Between a servo motor and the greased gear case above it, this piece centres the motor and keeps the grease out of it. From the motor's mounting face: the motor has a 130 mm square flange, 12 thick, a 110 mm pilot 6 mm high and four holes for M8 on a 145 mm circle. The pinion on its shaft has a smooth 40 mm hub from 8 to 55 mm, and slimmer parts beyond. The case's flat nose lies at 48 mm, about 95 mm across, with a 56 mm bore 10 deep and a 44 mm room behind it. The motor weighs 8.4 kg, peaks at about 20 N m, and tilts 90 degrees each way with the machine, about a level axis, x, square to two of the flange's sides. Only 15 mm from one of the piece's other two sides, a bare 38 mm brush track carries 350 A of welding current; no grease may drip on it. 150 a year; any grease that does get past must not reach the motor's shaft seal.

Motor, seal and case have to lie on one axis, so their seats are turned, from round C45 bar. The outside is then milled to the motor's 130 mm square, and the piece is zinc-plated.

On the case's side a 56 mm pilot, 9 long, carries an O-ring. A 40 × 55 × 8 lip seal runs on the pinion's hub.

The motor's recess is 10 mm deep for a 6 mm pilot. The 4 mm left over form a chamber below the seal, and two 4 mm holes lead leaked grease out through the sides. Both run parallel to the tilt axis. In the middle of their sides they would be level with the shaft at 90 degrees of tilt, and grease could rise 9 mm above the underside of the 22 mm shaft, over its seal, before it ran out. So they lie 30 mm off the middle, one toward each of the other two sides, and are drilled 22 mm deep to reach the chamber. At either end of the tilt one of them drains it from 21 mm below the shaft. Holes through the other two sides would lie lower still, but one of them would drip on the brush track.

Four M8 screws on an 80 mm circle fix it to the nose. There is no room for them outside the motor's pilot, so they sit under it. Their counterbores go 15 mm in from the motor's face, which leaves 1 mm between heads and pilot. They must be tightened before the motor goes on.

The part in FreeCAD (millimetres):

```python
"""Rotary motor adapter."""

import math
import FreeCAD as App
import Part
from FreeCAD import Vector

PITCH = {3: 0.5, 4: 0.7, 5: 0.8, 6: 1, 8: 1.25, 10: 1.5, 12: 1.75}
CORE = {3: 2.5, 4: 3.3, 5: 4.2, 6: 5, 8: 6.8, 10: 8.5, 12: 10.2}
CLEAR = {3: 3.4, 4: 4.5, 5: 5.5, 6: 6.6, 8: 9, 10: 11, 12: 13.5}  # ISO 273 medium
COUNTERBORE = {6: 11, 8: 15, 10: 18, 12: 20}
CHIP_ROOM = 2.5  # pitches of core hole under a blind thread
PLAY = 0.04
LEAD = 1  # lead-in chamfer
GROOVE_W = 3.15
GROOVE_H = 2
PILOT_L, GROOVE_AT = 9, 3  # a sealed pilot, and its groove's distance from the shoulder
PINION_SEAL_OUTSIDE, PINION_SEAL_WIDTH = 55, 8


def polar(diameter, count, start=0):
    turns = [math.radians(start + 360 * k / count) for k in range(count)]
    return [(diameter / 2 * math.cos(a), diameter / 2 * math.sin(a)) for a in turns]


def thread_depth(m, length, grip):
    """A blind thread runs two pitches past the screw's tip."""
    return math.ceil(length - grip + 2 * PITCH[m])


TURN_MOTOR_SQUARE, TURN_MOTOR_CORNER, TURN_MOTOR_FLANGE, TURN_MOTOR_PILOT = 130, 12, 12, 110  # 2 kW
NOSE_ROOM_D = 44
NOSE_PILOT = 56
BLOCK_H, BLOCK_GRIP, BLOCK_RECESS = 48, 33, 10  # rotary motor adapter
WEEP_D, WEEP_Z, WEEP_OFF = 4, 7.5, 30  # weep holes for grease that passes the pinion's seal; so far off the middle of their sides, one lies below the shaft at either end of the tilt
BLOCK_BOLTS_M, BLOCK_BOLTS_SPOTS = 8, polar(80, 4, 45)
TURN_MOTOR_BOLTS_M, TURN_MOTOR_BOLTS_LENGTH, TURN_MOTOR_BOLTS_SPOTS = 8, 25, polar(145, 4, 45)


def chamfered(corners):
    """The points of a half section given as corners (diameter, z) or (diameter, z, chamfer)."""
    plain, points = [Vector(c[0] / 2, 0, c[1]) for c in corners], []
    for k, corner in enumerate(corners):
        here, neighbours = plain[k], (plain[k - 1], plain[(k + 1) % len(plain)])
        points += [here + (n - here).normalize() * corner[2] for n in neighbours] if len(corner) > 2 else [here]
    return points


def face_of(points):
    return Part.Face(Part.makePolygon(points + points[:1]))


def holes(spots, diameter, depth=None):
    """Holes up from the face at z = 0; through if they have no depth."""
    if depth is None:
        return [Part.makeCylinder(diameter / 2, BLOCK_H + PILOT_L + 2, Vector(x, y, -1)) for x, y in spots]
    return [Part.makeCylinder(diameter / 2, depth, Vector(x, y, 0)) for x, y in spots]


def core_depth(m, depth):
    return depth + math.ceil(CHIP_ROOM * PITCH[m])


def tapped(spots, m, depth):
    return holes(spots, m, depth) + holes(spots, CORE[m], core_depth(m, depth))


def counterbored(spots, m, sink):
    return holes(spots, CLEAR[m]) + holes(spots, COUNTERBORE[m], sink)


def sealed_pilot(diameter, z):
    """Corners of a pilot with its O-ring groove, from the shoulder at z to its tip."""
    d, root, near, far = diameter - PLAY, diameter - 2 * GROOVE_H, z + GROOVE_AT, z + GROOVE_AT + GROOVE_W
    return [(d, z), (d, near), (root, near), (root, far), (d, far), (d, z + PILOT_L, LEAD)]


def motor_outline(square, corner):
    a, b = square / 2, square / 2 - corner
    return face_of([Vector(x, y, 0) for x, y in
                    [(a, -b), (a, b), (b, a), (-b, a), (-a, b), (-a, -b), (-b, -a), (b, -a)]])


BLOCK_SEAL_Z = BLOCK_RECESS + LEAD + PINION_SEAL_WIDTH
BLOCK_BORE = [(NOSE_ROOM_D, BLOCK_H + PILOT_L), (NOSE_ROOM_D, BLOCK_SEAL_Z), (PINION_SEAL_OUTSIDE, BLOCK_SEAL_Z), (PINION_SEAL_OUTSIDE, BLOCK_RECESS, LEAD),
              (TURN_MOTOR_PILOT, BLOCK_RECESS), (TURN_MOTOR_PILOT, 0, LEAD)]
BLOCK_ROUND = TURN_MOTOR_SQUARE + 40  # the turned blank, over the square's corners
ROTARY_ADAPTER = [*BLOCK_BORE, (BLOCK_ROUND, 0), (BLOCK_ROUND, BLOCK_H), *sealed_pilot(NOSE_PILOT, BLOCK_H)]
TURN_MOTOR_THREAD = thread_depth(TURN_MOTOR_BOLTS_M, TURN_MOTOR_BOLTS_LENGTH, TURN_MOTOR_FLANGE)
WEEP_L = math.ceil((TURN_MOTOR_SQUARE - math.sqrt(TURN_MOTOR_PILOT**2 - (2 * WEEP_OFF + WEEP_D) ** 2)) / 2 + LEAD)  # right through the chamber's round wall

adapter = face_of(chamfered(ROTARY_ADAPTER)).revolve(Vector(0, 0, 0), Vector(0, 0, 1), 360)
adapter = adapter.common(motor_outline(TURN_MOTOR_SQUARE, TURN_MOTOR_CORNER).extrude(Vector(0, 0, BLOCK_H + PILOT_L)))

cutters = counterbored(BLOCK_BOLTS_SPOTS, BLOCK_BOLTS_M, BLOCK_H - BLOCK_GRIP)
cutters += tapped(TURN_MOTOR_BOLTS_SPOTS, TURN_MOTOR_BOLTS_M, TURN_MOTOR_THREAD)
for side in (1, -1):
    start = Vector(side * TURN_MOTOR_SQUARE / 2, side * WEEP_OFF, WEEP_Z)
    cutters.append(Part.makeCylinder(WEEP_D / 2, WEEP_L, start, Vector(-side, 0, 0)))
for cutter in cutters:
    adapter = adapter.cut(cutter)

result = adapter.removeSplitter()
Part.show(result)
```
